On a 31.2 × 15 mm alumina tile this conductor takes a diode's 126 A rms from a soldered strap to a soldered terminal, and passes the heat of both into the ceramic. From the tile's centre, the strap's foot lies from 5.1 to 7.0 mm along and is 12 mm wide, the terminal's foot lies from 7.4 to 14.4 mm along and 2.0 to 6.3 mm to one side (to the other side on the second tile), on the first tile a link's soldered foot, which carries the other diode's 126 A rms to the same terminal, lies from 10.0 to 14.4 mm along and 1.3 to 6.3 mm to the opposite side, and a conductor of opposite pole ends at 2.5 mm. Under gel, at least 1.3 mm must separate the poles and 0.8 mm of tile must stay bare at the edges; the tile's other face carries 0.3 mm copper, and the yearly need is 400,000.

The pad should cover as much of its end of the tile as insulation allows, for both current and cooling. A plain rectangle of 10.6 × 13 mm does so. It leaves 1.5 mm to the other pole and 1 mm of bare tile at the edges.

Being symmetrical, it takes the terminal on either side, so one blank serves both tiles.

Oxygen-free copper suits the furnace joint to the ceramic. The thickness is 0.3 mm, like the copper on the tile's other face, so that the two pull against each other as the joint cools.

The strap's foot faces the terminal's over 4.0 mm, so straight across the section is 4.0 × 0.3 = 1.2 mm², or 105 A/mm². On the first tile the link's current crosses 3.3 mm to the terminal through 4.4 × 0.3 = 1.32 mm², or 95 A/mm². The copper to the sides eases both. A free strip could not run at that, but this one is cooled over its whole face and the path between the feet is only a few millimetres. Even straight across, warm copper of 0.022 Ω·mm²/m loses just 0.1 W between strap and terminal and 0.9 W between link and terminal.

It is blanked from strip and tumbled, with 0.5 mm corner radii.

CAD program (build123d, mm):

```python
"""Anode pad, drawn about its own middle, which lies 9.3 mm along from the tile's centre. The ceramic is at z = 0."""

from build123d import *

TILE_L = 31.2
TILE_W = 15
FOIL_T, MARGIN, PAD_GAP, CATHODE_PAD_L, BLANK_R = 0.3, 1, 1.5, 17.1, 0.5
FOIL_L, FOIL_W = TILE_L - 2 * MARGIN, TILE_W - 2 * MARGIN
ANODE_PAD_L = FOIL_L - PAD_GAP - CATHODE_PAD_L
length = ANODE_PAD_L
width = FOIL_W
thickness = FOIL_T
radius = BLANK_R

with BuildPart() as part:
    with BuildSketch():
        RectangleRounded(length, width, radius)
    extrude(amount=thickness)

result = part.part
```
